This part is the foot of a microplate holder that rides on a vortex mixer. Its underside, the datum, rests on a flat platform whose upturned rim is 2 mm thick and 8 mm high; 152.4 mm may be the rim's outside diameter or its bore, and the part must grip either by itself. Four round posts, 29.8 mm across, stand on it a quarter turn apart at a radius of 87.5 mm, with their lower ends 15 mm above the datum.

The platform orbits without spinning. The holder pushes sideways with 27 N and tips with 1.1 N m at rated speed, or 90 N and up to 4 N m if the dial is set too high. One hand must seat or remove it with 60 N at most at one place. It should slow heat from the motor, survive wiping with water at 0 to 38 °C, and stay within 240 mm across. We need 1,000 a year.

The rim can sit in two places, so a groove 6 mm wide and 8 mm deep on the 152.4 mm circle clears both. In line with each post it narrows to a 2 mm slit, which squeezes a 2 mm rim by 1 mm on its inner or outer face. Four such jaws, each about 34 mm long, leave a grip that a hand can overcome; a 3 mm high lead-in guides the rim.

Firm closed-cell polyethylene foam, about 100 kg/m³, insulates and is its own spring. It is routed from 16 mm sheet, groove first, then the top. Sockets 30 mm across and 1 mm deep locate the posts with 0.1 mm of play a side and leave 7 mm of foam over the slit. The groove's roots have a 1 mm radius.

At 210 mm across, the disc reaches 29 mm past the 152.4 mm circle, which gives fingers a hold. At the highest speed the estimated grip, 4.7 N m in the weaker case, just exceeds the 4 N m of tipping, and falls short once the foam relaxes.

The model, in build123d:

```python
"""Base disc. Lower tier: grips the platform's rim, seats the posts and takes the first of the mixer's heat."""

from math import radians, tan
from build123d import *

DISC_D = 210
SHEET_T = 16
EDGE_R = 1  # on the disc's upper edge
POSTS = 4
SOCKET_D, SOCKET_INSET = 30, 2.5
SOCKET_DEPTH = 1
RAMP_ANGLE = 30  # of all lead-ins
RAMP_SLOPE = tan(radians(RAMP_ANGLE))
PLATFORM_D, RIM_T, RIM_H = 152.4, 2, 8
RIM_SQUEEZE = 1  # a side
JAW_GAP = 2 * (RIM_T - RIM_SQUEEZE)
JAW_ARC, JAW_LEAD = 30, 3  # degrees of the groove's circle; height of the lead-in
GROOVE_W, GROOVE_ROOT_R = 6, 1
GROOVE_R, GROOVE_ARC = PLATFORM_D / 2, 360 / POSTS - JAW_ARC
POST_R = DISC_D / 2 - SOCKET_INSET - SOCKET_D / 2
ON_EDGE = (Align.CENTER, Align.MIN)


def disc():
    """The blank: a round of the sheet, with its upper edge rounded."""
    with BuildPart() as blank:
        with BuildSketch():
            Circle(DISC_D / 2)
        extrude(amount=SHEET_T)
        fillet(blank.edges().sort_by(Axis.Z)[-1], EDGE_R)
    return blank.part


with BuildPart() as base:
    add(disc())
    with BuildSketch():
        with BuildLine():
            arc = CenterArc((0, 0), GROOVE_R, JAW_ARC / 2, GROOVE_ARC)
        with PolarLocations(0, POSTS):
            SlotArc(arc, GROOVE_W)
    extrude(amount=RIM_H, mode=Mode.SUBTRACT)
    fillet(base.edges().filter_by(GeomType.CIRCLE).group_by(Axis.Z)[1], GROOVE_ROOT_R)
    with BuildSketch(Plane.XZ):
        with Locations((GROOVE_R, 0)):
            Rectangle(JAW_GAP, RIM_H, align=ON_EDGE)
            Trapezoid(JAW_GAP + 2 * JAW_LEAD * RAMP_SLOPE, JAW_LEAD, 90 - RAMP_ANGLE, align=ON_EDGE)
    revolve(axis=Axis.Z, mode=Mode.SUBTRACT)
    with BuildSketch(Plane.XY.offset(SHEET_T)):
        with PolarLocations(POST_R, POSTS):
            Circle(SOCKET_D / 2)
    extrude(amount=-SOCKET_DEPTH, mode=Mode.SUBTRACT)

result = base.part
```
